Needed: the piston for the hydraulic cylinder that closes our die casting machine's toggle clamp, 60 a year.

The barrel is steel, honed to 140 mm. Gland and cap stand 558 mm apart inside it, and the piston must stop against each after a stroke of 458 mm. The rod is 80 mm thick. It ends in a shoulder, 78 mm across inside its chamfer, and an M56x4 thread 90 mm long behind that, whose first 10 mm are undercut to 50 mm across. Gland and crosshead guide the rod, so side load is small.

Oil at 140 bar pushes from behind to close the clamp, and from the rod's side to open it. No oil may creep past along the rod's thread. Speed is 140 mm/s, with 200,000 double strokes a year.

The rod is already in the machine when the piston goes on, so the fitter reaches only the piston's rear face and its rim. It must not work loose.

The piston turns oil pressure into thrust on the rod, and also serves as the stop at both ends. Its length follows: 558 - 458 = 100 mm.

It is turned from continuous cast GJS-600. The graphite in this iron lets it run on the steel bore, and with a well guided rod at 140 mm/s it needs no guide rings. Play is 0.08 mm. One seal sits in a groove at mid length.

To close, the piston presses on the rod's shoulder. A groove there, 60 mm across inside, 65.4 mm outside and 1.6 mm deep, holds an O-ring 60x2, which shuts off the thread on both strokes. Even with the whole thrust on it, the ring of metal outside the groove bears 215 kN / 1,409 mm² = 153 MPa, and this iron yields only above 300 MPa. To open, the thread pulls with 14 MPa x (15,394 - 5,027) mm² = 145 kN.

On that stroke the O-ring needs the groove's inner wall, which is 2 mm thick outside the thread. In a plain recess, oil at 140 bar from the rod's side would push the ring inward, into the rod's undercut, and get to the thread.

Two 10 mm holes in the rear face take a pin spanner. An M8 set screw, put in from the rim, then locks the thread. Its hole lies wholly behind the seal, so it doesn't join the two oil spaces.

The model, in OpenSCAD:

```openscad
// Clamp piston.

$fn = 192;

RUN = 0.08;
CLEAR_8 = 9;  // ISO 273
CLAMP_BORE = 140;
CLAMP_THREAD = 56;
CLAMP_PISTON = 100;
PISTON_LOCK = 18;
eps = 0.01;

// A round from z = 0 with a bore and a lead-in chamfer at both ends.
module shaft(d, length, bore, lead) {
    rotate_extrude()
        polygon([
            [bore / 2, 0],
            [d / 2 - lead, 0],
            [d / 2, lead],
            [d / 2, length - lead],
            [d / 2 - lead, length],
            [bore / 2, length]
        ]);
}

// Groove for a piston seal 140 x 130 x 7 (PTFE-bronze on a rubber ring), 8 wide about the level.
module piston_groove(bore, level) {
    rotate_extrude()
        translate([bore / 2 - 5, level - 4])
            square([6, 8]);
}

// A hole along Y from y = a to y = b, at height z.
module hole_y(d, a, b, z) {
    translate([0, a, z])
        rotate([-90, 0, 0])
            cylinder(d = d, h = b - a);
}

// The rod's shoulder bears on z = 0, over an O-ring; a set screw locks the thread.
module plain_piston(bore, length, rod_thread, lock = PISTON_LOCK) {
    difference() {
        shaft(bore - RUN, length, rod_thread, lead = 2);
        piston_groove(bore, length / 2);
        // for an O-ring 60x2; the inner wall keeps it out of the rod's undercut
        rotate_extrude()
            translate([rod_thread / 2 + 2, -eps])
                square([2.7, 1.6 + eps]);
        hole_y(8, 0, bore, length - lock);
        hole_y(CLEAR_8, rod_thread / 2 + 18, bore, length - lock);
        // for a pin spanner
        for (side = [1, -1])
            translate([side * (bore + rod_thread) / 4, 0, length - 12])
                cylinder(d = 10, h = 12 + eps);
    }
}

plain_piston(CLAMP_BORE, CLAMP_PISTON, CLAMP_THREAD);
```
